An infrared lamp sits behind a round window in the nose of a throwable robot. The window is bonded in flush with the hull; this piece guards its edge.

All positions are from the lamp's axis, on the hull's flat front:
- Window: 22.6 mm across. At least 18 mm must stay clear for the light.
- Hull: four M2 threads at ±9.5 mm across and ±11 mm up. M2 pan heads are 4 mm across and 1.6 mm high.
- The front is flat to 14 mm above and 15 mm below the axis, 15.2 mm to one side and 14.5 mm to the other. A notch 12 mm wide cuts its top edge down to 13 mm above the axis.
- In a nose-first landing the tyres crush. The piece and its screw heads must stay within 37.5 mm of the front axle, which lies 31 mm behind the hull's front, level with the lamp.
- Rain, grit, blows from stones.
- Quantity: 200 a year.

Thickness is what the landing limits. At 2.5 mm, the outer rim of a screw head, taken as square-edged, lies 35.1 mm ahead of the axle and 13 mm above it, so 37.4 mm away, just inside the 37.5 mm.

The frame is a plate of 26 x 28 mm with a 20 mm opening. It covers 1.3 mm of the window's edge all round and lets more than the required 18 mm of light through. Its height takes up all the flat above the axis.

It is milled from 6061-T6 from the front, then turned over and faced to thickness, and anodised. The 3 mm corners follow the screws. A 0.7 mm bevel takes the sharp edge off the outside and the opening, and the screw heads still sit on flat metal.

A notch 10 mm wide and 2 mm deep lies between the screws at top and bottom, where 2 mm of metal remains beside the opening.

The model, in CadQuery:

```python
"""Lamp frame."""

import cadquery as cq

OPENING_R = 1.6
LAMP_W = 26
LAMP_H = 28
LAMP_T = 2.5
LAMP_OPENING = 20
LAMP_EDGE = 0.7
LAMP_CORNER, LAMP_NOTCH_W, LAMP_NOTCH_DEEP = 3, 10, 2
LAMP_SCREWS = [(x, z) for z in (-11, 11) for x in (-9.5, 9.5)]
CLEAR = {1.6: 1.8, 2: 2.4, 2.5: 2.9, 3: 3.4, 4: 4.5, 5: 5.5}

frame = (
    cq.Workplane("XY")
    .box(LAMP_W, LAMP_H, LAMP_T, centered=(True, True, False))
    .edges("|Z")
    .fillet(LAMP_CORNER)
    .faces(">Z")
    .workplane()
    .hole(LAMP_OPENING)
    .faces(">Z")
    .edges()
    .chamfer(LAMP_EDGE)
)

# notches between the screws
notches = (
    cq.Workplane("XY")
    .pushPoints([(0, s * LAMP_H / 2) for s in (-1, 1)])
    .box(LAMP_NOTCH_W, 2 * LAMP_NOTCH_DEEP, LAMP_T, centered=(True, True, False))
    .edges("|Z")
    .fillet(OPENING_R)
)

result = (
    frame.cut(notches)
    .faces(">Z")
    .workplane(origin=(0, 0, LAMP_T))
    .pushPoints(LAMP_SCREWS)
    .hole(CLEAR[2])
)
```
